The sweeper's brush head hangs on links at each side. This bracket joins the head to the two links on the right and also carries a skirt brush.

Positions are x ahead of the drive axle and z above the floor.

- Links: 8 mm pins in flanged plain bushes, 10 mm outside, with 4.5 mm of body behind the flange. Centres at x 167.7, z 203 and x 251.7, z 101. The links run just inboard of the bracket; the lower one's end reaches x 263.
- Head: three posts with M6 threads, at x 222 and 256, z 142, and at x 222, z 178. Their ends lie 252 mm from the centreline.
- Skirt: two M6 bolts at x 217 and 279, z 61, to be set 5 mm up or down.
- To be kept free: the way of the brush roller and its door, which come straight out to the right, up to x 205 and z 96; and the head of the lower link's rear pin, at x 153, z 117, which stands out to 254 mm from the centreline.

Litter from ahead must not reach the lower link's end. The head's end plate lies 207 mm from the centreline. If the head jams, the lift puts up to 560 N on one pin. Wet grit; 300 a year.

All joints lie in one upright plane, so the bracket is a flat plate with one folded wing. Below z 140 it begins at x 206, 1 mm ahead of the roller's way out, and so clears the rear pin's head too. It is laser-cut from 5 mm stainless 304 against wet grit. That thickness houses the whole 4.5 mm of bush body, and a jammed pin presses it with 560 / (8 x 4.5) = 16 MPa.

The two 10 mm bush holes are reamed after folding, since their distance sets how the links run. The post holes are 6.6 mm. The skirt's bolts pass upright slots 17 mm long, which give 5 mm of setting each way.

The wing is 38 mm high, from z 84 to 122. It turns inward 8 mm ahead of the lower link's end and stops 4 mm short of the end plate's plane. Small notches above and below the bend keep the sheet from tearing there.

CAD program (FreeCAD, mm):

```python
"""Right side bracket."""

import math
import FreeCAD as App
import Part
from FreeCAD import Vector

CLEAR = {3: 3.4, 4: 4.5, 5: 5.5, 6: 6.6, 8: 9}  # clearance holes


def outline(points, r=0):
    """The face inside corners (u, v) or (u, v, radius); r rounds those that give none."""
    corners, ends, count = [Vector(p[0], p[1], 0) for p in points], [], len(points)
    for k, corner in enumerate(corners):
        radius = points[k][2] if len(points[k]) > 2 else r
        if not radius:
            ends.append([corner])
            continue
        back = (corners[k - 1] - corner).normalize()
        on = (corners[(k + 1) % count] - corner).normalize()
        half = back.getAngle(on) / 2
        run = radius / math.tan(half)
        middle = corner + (back + on).normalize() * (radius / math.sin(half) - radius)
        ends.append([corner + back * run, middle, corner + on * run])
    edges = []
    for k, here in enumerate(ends):
        if len(here) == 3:
            edges.append(Part.Arc(*here).toShape())
        edges.append(Part.LineSegment(here[-1], ends[(k + 1) % count][0]).toShape())
    return Part.Face(Part.Wire(edges))


def slot(u, v, length, width):
    """The face of an upright slot."""
    r = width / 2
    top, bottom = v + length / 2 - r, v - length / 2 + r
    return Part.Face(Part.Wire([
        Part.Arc(Vector(u + r, top, 0), Vector(u, top + r, 0), Vector(u - r, top, 0)).toShape(),
        Part.LineSegment(Vector(u - r, top, 0), Vector(u - r, bottom, 0)).toShape(),
        Part.Arc(Vector(u - r, bottom, 0), Vector(u, bottom - r, 0), Vector(u + r, bottom, 0)).toShape(),
        Part.LineSegment(Vector(u + r, bottom, 0), Vector(u + r, top, 0)).toShape(),
    ]))


def flank(face, y, depth):
    """A face drawn in (x, z), stood up at y and extruded to the right."""
    face.Placement = App.Placement(Vector(0, y, 0), App.Rotation(Vector(1, 0, 0), 90))
    return face.extrude(Vector(0, -depth, 0))


def bore(points, d):
    """Cutters for holes through the plate at points (x, z)."""
    return [Part.makeCylinder(d / 2, LINK_T + 2, Vector(x, -SIDE_Y - LINK_T - 1, z), Vector(0, 1, 0)) for x, z in points]


BUSH = {8: (10, 5.5, 15, 1), 10: (12, 7, 18, 1), 12: (14, 12, 20, 1), 20: (23, 11.5, 30, 1.5)}  # by bore: outside, length, flange and its thickness
LINK_L, LINK_T, LINK_DIP = 100, 5, 9.2
UPPER_PIVOT, LOWER_PIVOT = (69, 219), (153, 117)
SIDE_Y = 252
LINK_RUN = (LINK_L * math.cos(math.radians(LINK_DIP)), -LINK_L * math.sin(math.radians(LINK_DIP)))
HEAD_PIVOTS = [(x + LINK_RUN[0], z + LINK_RUN[1]) for x, z in (UPPER_PIVOT, LOWER_PIVOT)]
PIN_D = 8
END_Y = 203
SPACERS = [(222, 142), (256, 142), (222, 178)]
SKIRT_X = (206, 294)
SKIRT_BOLT_Z = 61
SKIRT_BOLT_X = (217, 279)

fold, low, high = 276, 84, 122  # a wing turned in shields the link
plate = [(SKIRT_X[0], 34), (SKIRT_X[1], 34), (SKIRT_X[1], low - 5), (fold - 14, low - 5, 0), (fold - 14, low, 0), (fold - 10, low, 0), (fold - 10, high, 0), (fold - 14, high, 0), (fold - 14, high + 5, 0), (270, high + 5), (270, 156), (204, 214), (152, 214), (152, 152), (SKIRT_X[0], 140)]
wing = [
    (fold - LINK_T, -END_Y - 8),
    (fold - LINK_T, -SIDE_Y, LINK_T),
    (fold - 12, -SIDE_Y),
    (fold - 12, -SIDE_Y - LINK_T),
    (fold, -SIDE_Y - LINK_T, 2 * LINK_T),
    (fold, -END_Y - 8),
]

bracket = flank(outline(plate, 4), -SIDE_Y, LINK_T)
section = outline(wing)
section.translate(Vector(0, 0, low))
bracket = bracket.fuse(section.extrude(Vector(0, 0, high - low))).removeSplitter()

cutters = bore(HEAD_PIVOTS, BUSH[PIN_D][0]) + bore(SPACERS, CLEAR[6])
cutters += [flank(slot(x, SKIRT_BOLT_Z, 17, CLEAR[6]), -SIDE_Y + 1, LINK_T + 2) for x in SKIRT_BOLT_X]  # the skirt is set to the floor
for cutter in cutters:
    bracket = bracket.cut(cutter)

result = bracket
Part.show(result)
```
